- Needed: a cover for the top of a round robot base. It is also the visible floor of an open slot in which a laser scanner turns.
- Datum: robot axis and the top face of the plate beneath; x forward.
- Plate: radius 243 mm, 6 mm thick, with a sharp edge. It has four M4 threads, at (30, ±35) and (-60, ±35).
- Skirt below: outside radius 250 mm, upper edge 11.5 mm under the datum. Drips must fall outside it.
- Six 16 mm posts pass upward at (-195, ±80), (-112, ±100) and (70, ±70).
- A 10 mm drain hose passes at (-143, -88).
- Cables pass in a slot 28 mm long in x and 92 mm in y, centred at (-208, 0).
- The scanner's head turns 9.5 mm above the plate, around x = 170.
- An ABS pedestal is cemented on top, behind x = -84. Its wall is 3 mm thick, and at the rear it follows the cover's edge at an outside radius of 249 mm.
- Wiped daily with disinfectant; 200 a year.

The pedestal is cemented on, which points to ABS. A shallow cup 500 mm across suits vacuum forming at 200 a year, and 3 mm sheet is enough because the plate supports the whole top.

The cup is 14 mm high. Its top stands 3 mm above the plate, well under the scanner's head. Its rim ends 11 mm below the datum, half a millimetre over the skirt, and its radius of 250.3 mm carries drips past the skirt's face.

The outer edge is rounded to 6 mm. That leaves a 3 mm radius inside, which just clears the plate's sharp edge, so the cover lies flat. Walls have 3° of draft to leave the tool.

The rounded edge gives no seat to a pedestal with its rear at 249 mm. The flat top ends at a radius of 243.9 mm, but that wall would stand at 246 to 249 mm, over a gap of 0.4 to 2.9 mm, where cement won't hold and disinfectant can run in to the hose's hole. A tighter edge on the cover doesn't cure it: even at 3 mm, which is sharp inside, the flat would end at 246.7 mm. So the pedestal's designer is asked to bring its rear in by 6 mm, to an outside radius of 243 mm, before either part is made. Its wall then stands at 240 to 243 mm, wholly on the flat, with the plate beneath it and the cable slot 15 mm further in. The cover needs no change for this.

Posts and hose get 18 mm holes, 1 mm clear around each post. The cable slot is cut to its full size. Four 4.5 mm holes take M4 screws into the plate.

The model, in CadQuery:

```python
"""Base cover. Its rim lies on z = 0, so the top face of the plate beneath is at z = 11."""

import math
import cadquery as cq

SIDES = (1, -1)  # left, right


def pair(x, dy, y=0):
    return [(x, y + j * dy) for j in SIDES]


CLEAR = {2.9: 3.2, 3: 3.4, 4: 4.5, 4.2: 4.5, 5: 5.5, 6: 6.6, 10: 10.5}
WALL = 3  # formed ABS covers
DRAFT = 3
TOP_T = 6
BASE_TOP_Z = 196
DECK_Z = 256
POST_D = 16
DECK_POST_L = DECK_Z - BASE_TOP_Z - TOP_T
DECK_POSTS = pair(-195, 80) + pair(-112, 100) + pair(70, 70)
LOOM_X = -208
LOOM_SLOT = (92, 28)
DRAIN_AT = (-143, -88)
COVER_R, COVER_Z, COVER_TOP, COVER_EDGE = 250.3, 191, 205, 6
COVER_HOLES = pair(30, 35) + pair(-60, 35)


def cup(r, height, edge, wall=0, past=0, slope=DRAFT):
    """A drafted round body from its rim at z = 0 to its closed end at height; with wall, the room inside it."""
    lean = math.tan(math.radians(slope))
    r, deep = r - wall * math.hypot(1, lean), height - wall
    return (
        cq.Workplane("XZ")
        .polyline([(0, -past), (r + past * lean, -past), (r - deep * lean, deep), (0, deep)])
        .close()
        .revolve(360, (0, 0, 0), (0, 1, 0))
        .faces(">Z")
        .edges()
        .fillet(edge - wall)
    )


def base_cover_body(wall=0, past=0):
    return cup(COVER_R, COVER_TOP - COVER_Z, COVER_EDGE, wall, past)


def post_ways(posts):
    """Clearance for the posts, the drain hose and the cables."""
    return (
        cq.Workplane("XY")
        .pushPoints(posts + [DRAIN_AT])
        .circle(POST_D / 2 + 1)
        .pushPoints([(LOOM_X, 0)])
        .slot2D(*LOOM_SLOT, angle=90)
    )


cover = (
    base_cover_body()
    .cut(base_cover_body(WALL, 1))
    .cut(post_ways(DECK_POSTS).extrude(DECK_POST_L, both=True))
    .faces(">Z")
    .workplane(origin=(0, 0, 0))
    .pushPoints(COVER_HOLES)
    .hole(CLEAR[4])
)

result = cover
```
